This part closes the top of a dust bin. Datum: the bin's rim (z 0) and its centre; y runs towards the filter.

The bin is 123.5 x 72.5 mm with 2.4 mm walls. A bay in its front edge, 41 wide and reaching back to y -25.5, belongs to a catch and stays open. A 2 mm foam seal has to be squeezed to 1.2 mm on the rim. At the right end (+x) a 2 mm pin lies at x 66.5, z -2.5, free for 20 mm between two knuckles. Midway between them a stop on the bin, 2 wide, reaches out to x 63.2 and down to z -6.4; the cover has to rest against it when open at 108°. At the left end a nib 12 wide reaches out to x -62.65, with its underside at z -14.5.

Inside, a filter cassette 100 wide ends at z -2.6. Its front face is at y 18.9, and a foam seal behind pushes it forward; the cover has to hold it down and back. A lid passes at z 4.5. The owner opens the cover one-handed and wants to see the dust.

Clear ABS lets the owner see when the bin is full, and moulding makes hinge, clip and filter stops in one piece. The plate is 2 mm thick and starts at z 1.2, so its top at z 3.2 stays clear of the lid. A tapered rib inside the seal keeps the foam in place and guides the cover into the bin.

A knuckle 19.4 mm long fits between the bin's two, and a fin on its outer side, 2 mm wide, meets the bin's stop when the cover is open. At the other end hangs a clip, 1.2 mm thick and 26 mm wide. Its hook catches 0.8 mm under the nib, about 16 mm below the root: the strain is 1.5 × 1.2 × 0.8 / 16² = 0.6 %, which ABS stands for many openings. A window above the hook lets the mould form it without a slide, and a small ledge at the tip is the grip.

A long rib stops 0.2 mm above the cassette, and two lugs at x ±35 hold its front against the push of the seal.

The part in build123d (millimetres):

```python
"""Bin cover. In this program the bin's rim lies at z 71.5, and its centre at y 13.5."""

import math
from build123d import *

THIN = 2
DRAFT = 1
SIDE = Plane.YZ  # sketches in y and z, heights along x
FRONT = Plane.XZ  # sketches in x and z, heights towards -y from y 0
WELL_X, WELL_Y, WELL_R, WELL_Z = 63, (-24, 51), 9, 18.5
WELL_MID = sum(WELL_Y) / 2
BIN_GAP, BIN_WALL, BIN_Z = 1.25, 2.4, 71.5
FILTER_SEAL_GAP = 2.45
FRAME_H = 48
HEPA_W = 96
HEPA_T = 10
MESH_T = 3
CATCH_BAY_X = 20.5
CATCH_BAY_Y = -12
COVER_Z = BIN_Z + 1.2
BIN_HINGE_X = 66.5
BIN_HINGE_Z = 69
CLIP_X, CLIP_T, CLIP_Z = -62.85, 1.2, 57
GEAR_PIN_D = 2


def rect(x0, x1, y0, y1, radius=0):
    with BuildSketch() as sketch:
        with Locations(((x0 + x1) / 2, (y0 + y1) / 2)):
            Rectangle(abs(x1 - x0), abs(y1 - y0))
        if radius:
            fillet(sketch.vertices(), radius)
    return sketch.sketch


def rects(width, length, *places, radius=0):
    return Sketch([rect(x - width / 2, x + width / 2, y - length / 2, y + length / 2, radius).face() for x, y in places or [(0, 0)]])


def discs(diameter, *places):
    with BuildSketch() as sketch:
        with Locations(*places or [(0, 0)]):
            Circle(diameter / 2)
    return sketch.sketch


def poly(*corners):
    """Corners are (x, y), or (x, y, radius) where they are rounded."""
    points = [corner[:2] for corner in corners]
    clockwise = sum(a[0] * b[1] - b[0] * a[1] for a, b in zip(points, points[1:] + points[:1])) < 0
    with BuildSketch() as sketch:
        Polygon(*points[::-1 if clockwise else 1], align=None)
        for x, y, radius in (corner for corner in corners if len(corner) == 3):
            fillet(sketch.vertices().sort_by_distance((x, y, 0))[0], radius)
    return sketch.sketch


def grown(outline, amount, kind=Kind.INTERSECTION):
    with BuildSketch() as sketch:
        add(outline)
        offset(amount=amount, kind=kind)
    return sketch.sketch


def prism(outline, start, end, angle=DRAFT, plane=Plane.XY):
    """The outline at height start, extruded to end; it narrows by the draft angle on the way."""
    base = plane.offset(start)
    way = base.z_dir * math.copysign(1, end - start)
    solids = []
    for face in outline.faces():
        with BuildPart() as feature:
            extrude(base * face, amount=abs(end - start), dir=way)
            if angle:
                flanks = [flank for flank in feature.faces() if abs(flank.normal_at().dot(way)) < 0.5]
                draft(flanks, Plane(base.origin, z_dir=way), angle)
        solids += feature.part.solids()
    return Part(solids)


def pad(outline, start, end, angle=DRAFT, plane=Plane.XY):
    add(prism(outline, start, end, angle, plane))


def pocket(outline, start, end, angle=DRAFT, plane=Plane.XY):
    add(prism(outline, start, end, angle, plane), mode=Mode.SUBTRACT)


def hole(outline, start, end, plane=Plane.XY):
    pocket(outline, start, end, 0, plane)


BIN_X, BIN_FRONT, BIN_REAR = WELL_X - BIN_GAP, WELL_Y[0] + BIN_GAP, WELL_Y[1] - BIN_GAP
BIN_FLOOR = WELL_Z + BIN_WALL
HEPA_Y = BIN_REAR - BIN_WALL - FILTER_SEAL_GAP - HEPA_T  # its front face
MESH_Y = HEPA_Y - MESH_T


def bin_outline():
    return rect(-BIN_X, BIN_X, BIN_FRONT, BIN_REAR, WELL_R - BIN_GAP) - rect(-CATCH_BAY_X, CATCH_BAY_X, -40, CATCH_BAY_Y, 2)


def clip_window():
    return rect(CLIP_X, CLIP_X + 1.6, WELL_MID - 6.3, WELL_MID + 6.3)


with BuildPart() as cover:
    pad(bin_outline() + rect(0, BIN_HINGE_X + 4.3, WELL_MID - 9.7, WELL_MID + 9.7) + rect(CLIP_X - CLIP_T, 0, WELL_MID - 13, WELL_MID + 13), COVER_Z, COVER_Z + THIN, 0)
    pad(grown(bin_outline(), -3.8) - grown(bin_outline(), -5.4), COVER_Z, COVER_Z - 2, 10)  # holds the seal, and tapers to find the bin
    pad(rect(-HEPA_W / 2, HEPA_W / 2, HEPA_Y - 0.8, HEPA_Y + 0.7), COVER_Z, BIN_FLOOR + FRAME_H + 0.2)  # holds the filter down
    face, foot = MESH_Y + 0.45, BIN_FLOOR + FRAME_H - 2.6
    for x in (35, -35):  # lugs press it on its seal
        pad(poly((face, COVER_Z), (face - 0.05, foot + 1.5), (face - 0.9, foot), (face - 2, foot), (face - 2.1, COVER_Z)), x - 4, x + 4, 0, SIDE)
    pad(rects(4.4, 19.4, (BIN_HINGE_X, WELL_MID)) + rect(BIN_HINGE_X, BIN_HINGE_X + 4.3, WELL_MID - 1, WELL_MID + 1), COVER_Z, BIN_HINGE_Z - 2.2)
    hole(discs(GEAR_PIN_D + 0.2, (BIN_HINGE_X, BIN_HINGE_Z)), -40, 10, FRONT)
    # Clip, with its hook under a window and a grip for the finger
    pad(poly((CLIP_X, COVER_Z), (CLIP_X - 0.14, CLIP_Z - 2.2), (CLIP_X - CLIP_T - 0.14, CLIP_Z - 2.2), (CLIP_X - CLIP_T, COVER_Z)), -WELL_MID - 13, -WELL_MID + 13, 0, FRONT)
    pad(poly((CLIP_X - 0.5, CLIP_Z - 0.1), (CLIP_X + 1, CLIP_Z - 0.1), (CLIP_X + 1, CLIP_Z - 0.6), (CLIP_X - 0.5, CLIP_Z - 2.2)), -WELL_MID - 6, -WELL_MID + 6, 0, FRONT)
    pad(rect(CLIP_X - 5, CLIP_X - 1, WELL_MID - 12, WELL_MID + 12), CLIP_Z - 2.2, CLIP_Z - 0.8, 0)
    hole(clip_window(), COVER_Z, COVER_Z + THIN)

result = cover.part
```
